Need: 40 seals a year for a round lid on top of a robot's turret. The lid closes the opening through which the turret is screwed down, and is seldom removed.

All sizes are about the opening's centre.
- The opening is 68 mm across. Round it is a flat machined seat of 85 mm, sunk 2 mm into the casting. At the turret's back, midway between two screws, the casting's rounded edge cuts the seat off 39 mm from the centre.
- The lid is a flat aluminium disc, 84 mm across and 2 mm thick.
- Four M3 screws on a 76 mm circle hold it down. Their threads run through into the turret's hollow, and are sealed with thread locker.
- The lid should settle 0.8 mm above the seat.
- Oil drips and graphite land on it from above, and it is hosed down. IP67 is wanted, at 50 °C.

With only 8 mm between opening and lid edge, and screws in the middle of that, the seal must use the whole width. It is a flat ring, 84 mm outside and 68 inside. At the turret's back only 5 mm of its width lies on the seat, which is still more than beside the screw holes.

NBR stands the mineral oil. The ring is laser cut from 1 mm sheet, which needs no tool, and the screws squeeze it to 0.8 mm.

But they do so only near themselves. Squeezed so far, NBR of 70 Shore pushes back with at least 1 MPa, or 8 N per millimetre of ring. Over the 60 mm from screw to screw that would bow the 2 mm lid by about 0.3 mm (a strip 20 mm wide, held at both ends: 8 x 60^4 / (384 x 70,000 x 13.3)), which is more than the 0.2 mm of squeeze. So midway a dry ring would lie nearly slack, and couldn't be counted on for IP67. More screws would hold the lid flatter, but lid and casting are made for four. I therefore bed the ring on both faces in a thin coat of oil-resistant silicone flange sealant, which a lid that is seldom removed allows. The rubber can't push the lid up past its own free 1 mm, so the sealant has only a film to fill. It goes on clean, oil-free faces, the screws are tightened while it is wet, and the lid isn't hosed until it has cured. Whoever opens the lid cleans both faces and fits a new ring in fresh sealant.

The holes are 3.4 mm, just clear of the M3 screws. That leaves 2.3 mm of rubber on either side of each, the narrowest place in the seal; larger holes would eat into it directly. An O-ring would need a groove inside or outside the screws, and there is hardly land for one.

On a seat sunk 2 mm, a 2 mm lid stands 0.8 mm proud, so oil doesn't collect on top of it.

CAD program (FreeCAD, mm):

```python
"""Lid gasket."""

import math
import FreeCAD as App
import Part
from FreeCAD import Vector

CLEAR = {3: 3.4, 4: 4.5, 5: 5.5, 6: 6.6, 8: 9, 10: 11}
GASKET_T = 1


def ring(circle, count, start=0):
    angles = [math.radians(start + 360 * k / count) for k in range(count)]
    return [Vector(circle / 2 * math.cos(a), circle / 2 * math.sin(a), 0) for a in angles]


LID_D = 84
LID_CIRCLE = 76
LID_HOLE = 68


def lid_gasket():  # bedded on both faces in flange sealant, as the lid bows between its screws
    disc = Part.makeCylinder(LID_D / 2, GASKET_T)
    openings = [Part.makeCylinder(LID_HOLE / 2, GASKET_T + 2, Vector(0, 0, -1))]
    for at in ring(LID_CIRCLE, 4, 45):
        openings.append(Part.makeCylinder(CLEAR[3] / 2, GASKET_T + 2, at - Vector(0, 0, 1)))
    return disc.cut(openings)


result = lid_gasket()
Part.show(result)
```
